This is the upper half of a toy excavator's chassis: it carries the turning deck and holds both track frames. Measure from the turning axis and the seam with the lower half. The deck's 16.2 mm spigot enters from above. Its 40 mm thrust ring rides 26.7 mm above the seam, and a dry O-ring, 16 x 1.5, must be squeezed round the spigot. A retainer with a 22 mm flange snaps into the spigot from below, 7.2 mm under the thrust face.

Each frame bears on a face 28.5 mm to the side, with 5.08 mm pegs, 5 mm long, at 14 mm behind and 22 mm ahead of the axis, 4.5 mm up. A 3.5 mm split pin between them, 4 mm ahead and 3.5 mm up, has its barbs 22.95 mm from the axis. The lower half has 3.08 mm pegs at ±15, ±18 mm. Deck and load weigh 210 g, centred 43 mm off the axis. We need 60,000 a year.

The load sits outside the thrust ring, so the deck pulls up on its retainer as well as pressing down. I carry both on a 41 mm pedestal with a 2 mm roof, and hang a sleeve from that roof with a 16.45 mm bore for the spigot. The retainer's flange runs under the sleeve's end with 0.2 mm of float.

The O-ring's seat is 18.84 mm wide and 2 mm deep. That leaves 1.32 mm beside the spigot for a 1.5 mm cord, a squeeze of 0.18 mm.

The piece is an ABS moulding, an open box with 1.5 mm walls: a hull between two hollow side beams. Blocks across the beams hold six-sided sockets, 5 mm across, for the frames' pegs, and a 3.7 mm hole for each split pin, whose barbs spring out behind the beam. These six openings lie across the draw, so two slides with three pins each form them. Four sockets on the seam take the lower half.

CAD program (CadQuery, mm):

```python
"""Chassis top."""

import math
import cadquery as cq

WALL = 1.5
DRAFT, RIB_DRAFT = 1.0, 0.75  # degrees: pedestal and deep ends of the seam sockets; hull, beams, bosses and spigot bore
PEG = 3.0
PEG_GRIP = 3
BOSS_WALL = 1.2
PLAY = 0.25  # a running pin is this much smaller than its hole
LEAD = 0.3  # lead-in chamfers
SNAP_HOLE = 3.7
GAUGE = 85
TRACK_AHEAD = 4
FRAME_HALF = 14
TRACK_PIN_AT = (0, 3.5)
MOUNT = 5
MOUNT_BOSS = 8
MOUNT_X = 18
MOUNT_Y = 4.5
CHASSIS_HALF = GAUGE / 2 - FRAME_HALF
BEAM_INSIDE = 23.2
BEAM_HALF = 46
BEAM_TOP = 10.5
HULL_NOSE = (15.5, 27)
HULL_SHOULDER = 33
HULL_TOP = 15
PEDESTAL, PEDESTAL_TOP, PEDESTAL_ROOF = 41, 26.7, 2
SPIGOT = 16.2
SPIGOT_LENGTH = 7
BRAKE_CORD = 1.5
BRAKE_SQUEEZE = 0.18
BRAKE_DEPTH = 2
CHASSIS_PEGS = [(x, y) for x in (-15, 15) for y in (-18, 18)]


def polar(length, angle, start=(0, 0)):
    return (start[0] + length * math.cos(math.radians(angle)), start[1] + length * math.sin(math.radians(angle)))


def lean(height, angle=DRAFT):
    """How far a drafted wall leans in over its height."""
    return abs(height) * math.tan(math.radians(angle))


def rect(x0, x1, y0, y1):
    return [(x0, y0), (x1, y0), (x1, y1), (x0, y1)]


def flipped(corners):
    return [(-x, y) for x, y in reversed(corners)]


def both_sides(right_half):
    return right_half + flipped(right_half)


def inset(corners, by):
    """The same anticlockwise outline, drawn further in."""
    moved = []
    for before, corner, after in zip(corners[-1:] + corners, corners, corners[1:] + corners[:1]):
        here = cq.Vector(*corner)
        come, go = (here - cq.Vector(*before)).normalized(), (cq.Vector(*after) - here).normalized()
        spot = here + cq.Vector(-come.y - go.y, come.x + go.x) * (by / (1 + come.dot(go)))
        moved.append((spot.x, spot.y))
    return moved


def hexagon(across, at=(0, 0)):
    return [polar(across / math.sqrt(3), 30 + 60 * k, at) for k in range(6)]


def prism(corners, start, end, angle=DRAFT):
    """An outline carried from one level to another, narrowing by the draft on its way."""
    base = [cq.Vector(x, y, start) for x, y in corners]
    tip = [cq.Vector(x, y, end) for x, y in inset(corners, lean(end - start, angle))]
    walls = zip(base, base[1:] + base[:1], tip[1:] + tip[:1], tip)
    faces = [cq.Face.makeFromWires(cq.Wire.makePolygon(list(loop), close=True)) for loop in (base, tip, *walls)]
    return cq.Workplane(obj=cq.Solid.makeSolid(cq.Shell.makeShell(faces)))


def turned(profile, at=(0, 0)):
    """A profile of (radius, level) revolved about a vertical axis."""
    return cq.Workplane("XZ").polyline(profile).close().revolve(360, (0, 0), (0, 1)).translate((*at, 0))


def disc(d, start, end, angle=DRAFT, at=(0, 0)):
    """A round prism, narrowing by the draft on its way."""
    return turned([(0, start), (d / 2, start), (d / 2 - lean(end - start, angle), end), (0, end)], at)


def bore(d, start, end, lead=LEAD, angle=0):
    """The cutter for a hole with a lead-in at its mouth."""
    neck = start + math.copysign(lead, end - start)
    return turned(
        [(0, start), (d / 2 + lead, start), (d / 2, neck), (d / 2 - lean(end - start, angle), end), (0, end)]
    )


MOUNT_SOCKETS, MOUNT_PIN = [(TRACK_AHEAD + y, MOUNT_Y) for y in (-MOUNT_X, MOUNT_X)], (TRACK_AHEAD, TRACK_PIN_AT[1])
BRAKE_SEAT = SPIGOT + 2 * (BRAKE_CORD - BRAKE_SQUEEZE)

# the open box: a hull between two side beams
quarter = [HULL_NOSE, (BEAM_INSIDE + WALL, HULL_SHOULDER)]
hull = both_sides([(x, -y) for x, y in quarter] + quarter[::-1])
beam = rect(BEAM_INSIDE, CHASSIS_HALF, -BEAM_HALF, BEAM_HALF)
top = prism(hull, 0, HULL_TOP, RIB_DRAFT)
for plan in (beam, flipped(beam)):
    top = top.union(prism(plan, 0, BEAM_TOP, RIB_DRAFT))
    top = top.cut(prism(inset(plan, WALL), 0, BEAM_TOP - WALL, RIB_DRAFT))
top = top.cut(prism(inset(hull, WALL), 0, HULL_TOP - WALL, RIB_DRAFT))

# pedestal, with the brake seat and the spigot bore
top = (
    top.union(disc(PEDESTAL, HULL_TOP, PEDESTAL_TOP))
    .cut(disc(PEDESTAL - 2 * WALL, HULL_TOP - WALL, PEDESTAL_TOP - PEDESTAL_ROOF))
    .union(disc(BRAKE_SEAT + 2 * BOSS_WALL, PEDESTAL_TOP - SPIGOT_LENGTH, PEDESTAL_TOP - 1, -RIB_DRAFT))
    .cut(bore(BRAKE_SEAT, PEDESTAL_TOP, PEDESTAL_TOP - BRAKE_DEPTH, lead=0.4))
    .cut(bore(SPIGOT + PLAY, PEDESTAL_TOP - BRAKE_DEPTH, PEDESTAL_TOP - SPIGOT_LENGTH, angle=RIB_DRAFT))
)

# six-sided seam sockets for round pegs, drafted beyond the peg's reach
for at in CHASSIS_PEGS:
    top = (
        top.union(disc(PEG + 2 * BOSS_WALL, 0, HULL_TOP - 1, -RIB_DRAFT, at))
        .cut(prism(hexagon(PEG, at), 0, PEG_GRIP, 0))
        .cut(prism(hexagon(PEG, at), PEG_GRIP, HULL_TOP - 1.5))
    )

for side in (-1, 1):  # sockets for the track frames
    ends = sorted((side * (BEAM_INSIDE + 0.5), side * (CHASSIS_HALF - 1)))
    for y, z in [*MOUNT_SOCKETS, MOUNT_PIN]:
        wide = SNAP_HOLE + 2 * BOSS_WALL if (y, z) == MOUNT_PIN else MOUNT_BOSS
        block = rect(*ends, y - wide / 2, y + wide / 2)
        top = top.union(prism(block, z - wide / 2, BEAM_TOP - WALL / 2, -RIB_DRAFT))
    outer, inner = side * CHASSIS_HALF, side * (BEAM_INSIDE - 0.5)
    for at in MOUNT_SOCKETS:
        socket = (
            cq.Workplane("YZ", origin=(min(outer, inner), 0, 0))
            .polyline(hexagon(MOUNT, at))
            .close()
            .extrude(abs(outer - inner))
        )
        top = top.cut(socket)
    pin_hole = (
        cq.Workplane("XY", origin=(0, *MOUNT_PIN))
        .polyline(
            [
                (outer, 0),
                (outer, SNAP_HOLE / 2 + 0.5),
                (outer - side * 0.5, SNAP_HOLE / 2),
                (inner, SNAP_HOLE / 2),
                (inner, 0),
            ]
        )
        .close()
        .revolve(360, (0, 0), (1, 0))
    )
    top = top.cut(pin_hole)

result = top
```
